Spent photoresist, isopropanol and water, up to 5 ml a run, leave a spin coater together with their vapour, past its electrics. Datum: spindle axis, upper face of the drip pan's floor; x right, y rearward, z up.

- Inlet: level with the stainless pan's floor at (0, −92.1). The bowl's 12 mm drain tube hangs 4.7 mm down into it without touching, and is lifted out with the bowl.
- Outlet: through a grommet in the rear wall at x 93, y 115, z −72.1, then 25 mm further for a hose of 18 mm bore.
- No joint inside the cabinet, and no place where liquid stands.
- Keep clear of 14 mm pillars at (±42, ±42), a valve below (93, 25) whose top is at z −84.5, and a brace behind y −55 that hangs down to z −29.5.
- Make 120 a year.

A single bent tube meets the demand for no joint inside. It is stainless 304, 18 × 1.5 mm: the hose fits its outside directly, the solvents don't attack it, and it can be welded into the stainless pan.

The 15 mm bore leaves about 1.5 mm all round the drain tube, so once lid, chuck, deck and the bowl's two screws are off, the bowl lifts out with nothing to undo at the pipe.

From the pan the tube drops 63 mm between end and corner point. That brings it below the brace but still about 6 mm above the valve. It then turns to the right and rearward, passes the front pillar with 6 mm to spare, and turns again to run straight back. After the first bend it falls 2° all the way, so liquid drains out by itself.

Both bends have a 36 mm centre-line radius, twice the diameter. One tool makes them, and the bore stays nearly round for drops and air.

The model, in CadQuery:

```python
"""Waste pipe. Drain and exhaust in one, without a joint inside the cabinet; its stub takes the hose to a waste bottle on the extract.

Heights count from the bench: the brief's datum, the upper face of the pan's floor, lies at z = 168.5.
"""

from math import cos, radians, tan
import cadquery as cq

WIDTH = 230
HALF = WIDTH / 2
FOOT_H = 15
SHEET = 1.5  # thickness of drip pan and brace
CHASSIS_T = 2
FLOOR_Z = FOOT_H + CHASSIS_T
FALL = 2  # bowl and waste pipe slope toward their outlets
CROWN_Z = 194
DRAIN_AT = (0, -93)
PIPE_D, PIPE_WALL, PIPE_BEND = 18, 1.5, 36
PIPE_DROP = 63
PIPE_HEADING = 30
PIPE_X = 93
PIPE_STUB = 25
PLATE_T = 10
PILLAR_L = 138.5
BRACE_Z = FLOOR_Z + PILLAR_L
PLATE_Z = BRACE_Z + SHEET
PAN_Z = PLATE_Z + PLATE_T

PIPE_START = cq.Vector(*DRAIN_AT, PAN_Z + SHEET) + cq.Vector(0, CROWN_Z - PAN_Z, 0) * tan(radians(FALL))
PIPE_KNEE = PIPE_START - cq.Vector(0, 0, PIPE_DROP)
PIPE_ELBOW = PIPE_KNEE + cq.Vector(1, tan(radians(PIPE_HEADING)), -tan(radians(FALL)) / cos(radians(PIPE_HEADING))) * PIPE_X
PIPE_RUN = cq.Vector(0, 1, -tan(radians(FALL)))
DRAIN_OUT = PIPE_ELBOW + PIPE_RUN * (HALF - PIPE_ELBOW.y)
PIPE_END = DRAIN_OUT + PIPE_RUN * PIPE_STUB


def pipe_path():
    return cq.Wire.makePolygon([PIPE_START, PIPE_KNEE, PIPE_ELBOW, PIPE_END]).fillet(PIPE_BEND)


path = pipe_path()
pipe = (
    cq.Workplane(cq.Plane(PIPE_START, (1, 0, 0), (0, 0, -1)))
    .circle(PIPE_D / 2)
    .circle(PIPE_D / 2 - PIPE_WALL)
    .sweep(path)
)

result = pipe
```
